A glass laser tube is held down from above by a screw with a flat aluminium shoe, and the glass must not touch metal. Please design what goes between. The shoe's face measures 20 mm along the tube and 24 mm across it. Tubes are 50 to 80 mm in diameter. With the screw drawn back, 8 mm are free between shoe and an 80 mm tube, and at least 4 mm of that must remain for slipping the tube in.

The screw is turned by fingers until it just holds; count on 50 N. The pad has to stay on the shoe when the tube is taken out. Warm, dry air, and years under steady pressure. 600 a year, two per machine.

Glass breaks where load gathers on a line, so the pad's job is to spread it. Soft rubber does this: sunk in by 0.5 mm, a 50 mm tube touches a band 2 x √(2 x 25 x 0.5) = 10 mm wide. Over the pad's 20 mm length that makes 200 mm², and 50 N comes to 0.25 MPa. A thicker tube touches a wider band.

The pad is 3 mm thick. That is six times the 0.5 mm it sinks in, so the glass stays well off the shoe, and 5 mm remain free above an 80 mm tube.

It is as long and as wide as the shoe, 20 x 24 mm, so no metal edge can touch the glass. The corners are rounded by 1 mm, which keeps them from peeling once the pad is glued on.

EPDM ages slowly in warm air. A flat pad needs no mould: it is cut from strip with a steel-rule die, which is cheap enough for 600 a year.

The part in FreeCAD (millimetres):

```python
"""Top pad."""

import FreeCAD as App
import Part
from FreeCAD import Vector

SHOE_W = 20
SHOE_L = 24
TOP_PAD_T = 3

pad = Part.makeBox(SHOE_W, SHOE_L, TOP_PAD_T, Vector(-SHOE_W / 2, -SHOE_L / 2, 0))
corners = [
    e for e in pad.Edges
    if e.BoundBox.ZLength > TOP_PAD_T / 2
]

result = pad.makeFillet(1, corners)
Part.show(result)
```
